When a robot's column overruns its turn, this replaceable part on the fixed base catches the arm of a loose stop ring and takes 21 kN sideways, from either side. It sits in a milled slot, 20 mm wide, 100.4 mm long and centred 204.5 mm from the turning axis, on two M8 threads 74 mm apart, for class 10.9 screws. Heights count from the slot's floor: its end walls rise at least 22 mm, and the ring's arm, 44 mm wide and reaching out to 211 mm radius, passes from 37 to 56 mm. The ring trails 19° each way, and the column must meet its damper between 185 and 189°. Moving parts leave free the space between 194 and 215 mm radius, up to 57 mm high. 400 a year.

The blow should go into the slot's end walls and not into the screws, so the part is an upside-down T whose 100 mm foot fills the slot lengthwise. It is laser-cut from 15.88 mm S355, drilled down through the foot and zinc plated.

The upright is 40 mm wide, which brings the column onto its damper at about 187°. At 54 mm high it overlaps the ring's arm by 17 mm. The force acts about 23.5 mm above the 22 mm foot: 21,000 × 23.5 / (15.88 × 40² / 6) = 117 MPa. The ring's arm arrives about 12° askew, so up to 21 kN × sin 12° = 4.4 kN also pushes the upright outward: 4,400 × 23.5 / (40 × 15.88² / 6) = 62 MPa more. Together that is 179 MPa, well inside S355. Radii of 8 mm ease the two inner corners.

The blow also tries to tip the part. Taken from the foot's mid-height, 21 kN × 34.5 mm over 87 mm puts 8.3 kN on the far M8 screw. The outward push, 4.4 kN × 45.5 mm over the 7.94 mm from the screws to the foot's outer edge, adds 25.2 kN, or 12.6 kN a screw. The far one then sees about 21 kN. A class 10.9 M8 holds that (proof load 30 kN), and the foot stays down if the screws are tightened to their usual 25 kN or so.

The part in FreeCAD (millimetres):

```python
"""Stop dog, drawn lying flat: y is the height above the slot's floor, z runs through the thickness. Its foot lies between the slot's end walls."""

import FreeCAD as App
import Part
from FreeCAD import Vector

Y, Z = Vector(0, 1, 0), Vector(0, 0, 1)
CLEAR = {3: 3.4, 4: 4.5, 5: 5.5, 6: 6.6, 8: 9, 10: 11, 16: 17, 20: 22}
DOG_T = 15.88
DOG_W = 40
DOG_H = 54
DOG_FOOT_L = 100
DOG_FOOT_H = 22
DOG_SCREWS = (-37, 37)


def plate(corners, thickness):
    """A flat piece through corners (x, y, radius), with its upright edges rounded."""
    points = [Vector(x, y, 0) for x, y, _ in corners]
    part = Part.Face(Part.makePolygon(points + points[:1])).extrude(Z * thickness)
    for radius in sorted({r for _, _, r in corners}, reverse=True):
        middles = [Vector(x, y, thickness / 2) for x, y, r in corners if r == radius]
        edges = [e for e in part.Edges if any(e.CenterOfMass.distanceToPoint(m) < 0.01 for m in middles)]
        part = part.makeFillet(radius, edges)
    return part


half = [(DOG_FOOT_L / 2, 0, 2), (DOG_FOOT_L / 2, DOG_FOOT_H, 2), (DOG_W / 2, DOG_FOOT_H, 8), (DOG_W / 2, DOG_H, 2)]

dog = plate(half + [(-x, y, r) for x, y, r in half[::-1]], DOG_T)

screws = [Part.makeCylinder(CLEAR[8] / 2, DOG_FOOT_H + 2, Vector(x, -1, DOG_T / 2), Y) for x in DOG_SCREWS]

result = dog.cut(screws)
Part.show(result)
```
